If a centrifuge rotor bursts, this part must stop the pieces. Size it for a loaded bucket: 1.7 kg at 68 m/s, about 4 kJ, flying outwards at any angle.

It stands between a steel floor plate and a steel top plate, 216.5 mm apart, centred on the rotor's axis, and is welded to the floor. Inside it lies a cold bowl with its pipe coil, 500 mm across, and the space between is filled with foam, which should be about 10 mm thick. Outside, the nearest tie rods leave a radius of 278 mm, but the casing's folded rear edge leaves only 267 mm.

One thin copper pipe, 2.5 mm across, has to pass outwards 211 mm above the floor plate, 28 mm to one side of the centre line. It is already fixed to the bowl when the bowl is lowered in from above.

Mass limit 20 kg. Yearly need 1,200.

A closed hoop suits a hit from any side, because the steel can stretch all round before it tears. I choose S355, which is tough and welds well, 5 mm thick. At 530 mm outside diameter and 216.5 mm height it weighs π x 525 x 5 x 216.5 mm³ of steel, or 14 kg. At 8 mm it would pass 22 kg and break the limit. Whether 5 mm holds 4 kJ must be shown by a burst test.

The inside diameter of 520 mm leaves almost 10 mm of foam outside the coil.

The copper pipe comes down with the bowl, so a closed hole would not do. A notch, 10 mm wide and 12 mm deep, is open at the top edge, and the top plate closes it later.

A strip is laser cut with the notch in it, rolled round and butt welded. That needs no special tool.

The part in FreeCAD (millimetres):

```python
"""Guard ring."""

import math

import FreeCAD as App
import Part
from FreeCAD import Vector

Z = Vector(0, 0, 1)
DECK = 367
SKIN = 1.5
PLATE_T = 5
COIL_TAIL = 28
GUARD_R = 265
GUARD_Z = 144
GUARD_TOP = DECK - SKIN - PLATE_T
GUARD_NOTCH, NOTCH_ANGLE = (10, 12), math.degrees(math.asin(COIL_TAIL / (GUARD_R - PLATE_T / 2)))  # for the capillary


def washer(bore, d, t):
    return Part.makeCylinder(d / 2, t).cut(Part.makeCylinder(bore / 2, t))


high, (wide, deep) = GUARD_TOP - GUARD_Z, GUARD_NOTCH
guard = washer(2 * (GUARD_R - PLATE_T), 2 * GUARD_R, high)
notch = Part.makeBox(4 * PLATE_T, wide, 2 * deep, Vector(GUARD_R - 2 * PLATE_T, -wide / 2, high - deep))
guard = guard.cut(notch.rotated(Vector(0, 0, 0), Z, NOTCH_ANGLE))

result = guard
Part.show(result)
```
